- Wraps one end of a driverless vehicle 750 wide and 1,300 long, from 25 to 330 mm above the floor. Dimensions in mm, from the vehicle's middle and the floor.
- Screwed to flat flanks 742 apart: M5 at 490 (208 high) and 505 (45 high), heads flush.
- Side panels end at 482.5 (25 high), 431.5 (124 high) and 462 (252 high); the deck ends at 479 (330 high).
- Scanners need a clear view from 132 to 172 high, round both corners and back to 520. The middle scanner's hood starts at 121.
- A leaning control panel, 434 wide, has its foot 204 high.
- Light boards centred 93.5 high run across the end and round the corners; an 88 x 22 lamp sits 57 high.
- Two rubber buffers touch the inside at ±200, 57 high, with 400 N each when the vehicle is pushed.
- Hands touch it. 400 a year.

With 400 a year and no press tool, I cut the shell flat from 4 mm 5052 and roll its two corners to 65 mm outside radius. The thickness also takes flush M5 heads.

The scan slot is the difficulty. It runs round both corners and joins top and bottom only behind 520, so the blank would twist in the rolls. Two ties stay across the slot until rolling is done; then the router cuts them away. Above the slot a band 30 mm deep remains under the control panel's opening.

A notch down to 116 clears the middle scanner's hood. Three light strips, 15 mm high, and a trapezoid for the lamp lie below; the ends of the middle strip and the trapezoid continue the notch's slanted line. The wings end in a shallow point that keeps a 1.5 mm seam to the side panels. Edges are broken on the router before coating, and by file in the slot's corners and inside the wings.

CAD program (build123d, mm):

```python
"""End shell."""

from build123d import *

LEFT, RIGHT = 1, -1
SIDES = (LEFT, RIGHT)
LENGTH, WIDTH, HEIGHT, FLOOR_GAP = 1300, 750, 330, 25
CORNER_R = 65
SKIN = 4
WING_TOP, WING_TIP, WING_FOOT = (482, HEIGHT), (433, 124), (484, FLOOR_GAP)  # y, z of the shell's pointed edge
BROW_FROM, BROW_TO, BROW_Z = 505, 630, 314  # the shell's top edge falls round the corner
SCAN_LOW, SCAN_HIGH, SCAN_END = 132, 172, 520
NOTCH_HALF, NOTCH_Z, SLANT = 86, 116, 0.45  # notch, light strips and lamp opening share one slanted line
STRIP_LOW, STRIP_HIGH, STRIP_WEB, STRIP_END = 86, 101, 23, 576
LAMP_LOW, LAMP_HIGH = 44, 74
PANEL_CUT_Z, PANEL_CUT_LOW, PANEL_CUT_HIGH = 202, 221, 275
BROW_BLEND, PANEL_CUT_BLEND, OPENING_BLEND = 12, 5, 2.5  # the corners of the shell's front
WING_SCREWS = [(490, 208), (505, 45)]
SUNK_HOLE, SUNK_HEAD = 5.8, 11.2  # ISO 10642 M5
CUT = Mode.SUBTRACT


def both(points):
    """An outline from its right half."""
    return [*points, *[(-u, v) for u, v in reversed(points)]]


def slant_x(z):
    return NOTCH_HALF - SLANT * (SCAN_LOW - z)


def facing(origin, z_dir, x_dir):
    return Location(Plane(origin=origin, x_dir=x_dir, z_dir=z_dir))


with BuildPart() as shell:
    with BuildSketch(Plane.XY.offset(FLOOR_GAP)):
        RectangleRounded(WIDTH, LENGTH, CORNER_R)
        RectangleRounded(WIDTH - 2 * SKIN, LENGTH - 2 * SKIN, CORNER_R - SKIN, mode=CUT)
    extrude(amount=HEIGHT - FLOOR_GAP)
    with BuildSketch(Plane.YZ):  # wing, scan slot and the end of the light strip, seen from the side
        Polygon(*[(-y, z) for y, z in (WING_FOOT, WING_TIP, WING_TOP, (BROW_FROM, HEIGHT), (BROW_TO, BROW_Z),
                                       (LENGTH, BROW_Z), (LENGTH, FLOOR_GAP))], align=None)
        Polygon((-SCAN_END, SCAN_LOW), (-SCAN_END, SCAN_HIGH), (-LENGTH, SCAN_HIGH), (-LENGTH, SCAN_LOW), align=None, mode=CUT)
        Polygon((-STRIP_END - SLANT * (STRIP_HIGH - STRIP_LOW), STRIP_LOW), (-STRIP_END, STRIP_HIGH),
                (-BROW_TO, STRIP_HIGH), (-BROW_TO, STRIP_LOW), align=None, mode=CUT)
    extrude(amount=WIDTH, both=True, mode=Mode.INTERSECT)
    with BuildSketch(Plane.XZ.offset(LENGTH / 2)):  # panel cut, notch, light strips and lamp opening
        Polygon(*both([(PANEL_CUT_LOW, PANEL_CUT_Z), (PANEL_CUT_HIGH, BROW_Z)]), align=None)
        for low, high in ((NOTCH_Z, SCAN_LOW), (STRIP_LOW, STRIP_HIGH), (LAMP_LOW, LAMP_HIGH)):
            Polygon(*both([(slant_x(low), low), (slant_x(high), high)]), align=None)
        for s in SIDES:
            Polygon((s * (slant_x(STRIP_LOW) + STRIP_WEB), STRIP_LOW), (s * WIDTH, STRIP_LOW), (s * WIDTH, STRIP_HIGH),
                    (s * (slant_x(STRIP_HIGH) + STRIP_WEB), STRIP_HIGH), align=None)
    extrude(amount=-CORNER_R / 2, mode=CUT)
    for radius, low, high in ((BROW_BLEND, BROW_Z, BROW_Z), (PANEL_CUT_BLEND, PANEL_CUT_Z, PANEL_CUT_Z), (OPENING_BLEND, LAMP_LOW, SCAN_LOW)):
        fillet(shell.edges().filter_by(Axis.Y).filter_by_position(Axis.X, -PANEL_CUT_HIGH - 1, PANEL_CUT_HIGH + 1).filter_by_position(Axis.Z, low - 1, high + 1), radius)
    with Locations(*[facing((s * WIDTH / 2, -y, z), (s, 0, 0), (0, 1, 0)) for s in SIDES for y, z in WING_SCREWS]):
        CounterSinkHole(SUNK_HOLE / 2, SUNK_HEAD / 2, SKIN + 1, 90)

result = shell.part
```
